We need a fixed axle for the roller that holds down the upper run of a rubber track.

The axle stands between two steel plates, 3 mm thick, whose facing sides are 48 mm apart. An M8 screw comes through an 8.5 mm hole in each plate, on the axle's line. The roller is 44 mm wide, centred between the plates, and turns on two sealed 6002 bearings: bore 15, width 9, inner ring 20.4 mm across at its face. The axle must keep the two bearings apart.

At the drive's limit the track presses on the roller with 0.7 kN. Water and grit from stairs reach this place. Each machine has two, so make it for 300 a year.

The bearings settle the diameter here, not the load. With 0.35 kN on each bearing, 7.5 mm from the plate, the 15 mm seat, drilled for its screw, bends to about 9 MPa.

I turn the axle from 19.05 mm stainless 304 bar, which needs no coating in the wet. The bar's own surface stays as a collar 24 mm long in the middle. At 19.05 mm it touches only the bearings' inner rings, which are 20.4 mm across. Each seat is 12 mm long, so a 9 mm bearing ends 3 mm short of the plate.

The overall length of 48 mm makes the axle a spacer as well: the end screws clamp the plates against it. Each end has an M8 thread 16 mm deep, and solid metal remains between the two holes. Both ends are alike, so it can't be fitted the wrong way round. Chamfers of 0.5 mm lead the bearings on.

The model, in CadQuery:

```python
"""Roller axle."""

import math
import cadquery as cq

PITCH = {3: 0.5, 4: 0.7, 5: 0.8, 6: 1, 8: 1.25, 10: 1.5}
BREAK = 0.5  # lead-in chamfers


def tan(degrees):
    return math.tan(math.radians(degrees))


RAIL_GAP = 48
SMALL_BEARING = (15, 20.4, 32, 9)  # bore, inner ring, outside, width
AXLE_COLLAR = 24
AXLE_D = 19.05
AXLE_TAP = 16


def drill_point(d):
    return d / 2 / tan(59)


def tap_depths(m, depth):
    """For a thread of that depth: how far the tap and the drill go."""
    return depth + PITCH[m], depth + 3 * PITCH[m]


def tapped(m, depth):
    """The cutter for a blind tapped hole, from the origin down along -Z."""
    core, (thread, deep) = m - PITCH[m], tap_depths(m, depth)
    return (
        cq.Workplane("XZ")
        .polyline([(0, 1), (m / 2, 1), (m / 2, -thread), (core / 2, -thread), (core / 2, -deep), (0, -deep - drill_point(core))])
        .close()
        .revolve(360, (0, 0, 0), (0, 1, 0))
    )


axle = (
    cq.Workplane("XY")
    .cylinder(RAIL_GAP, SMALL_BEARING[0] / 2)
    .faces("<Z or >Z")
    .edges()
    .chamfer(BREAK)
    .union(cq.Workplane("XY").cylinder(AXLE_COLLAR, AXLE_D / 2))
)

hole = tapped(8, AXLE_TAP).translate((0, 0, RAIL_GAP / 2))

result = axle.cut(hole).cut(hole.mirror("XY"))
```
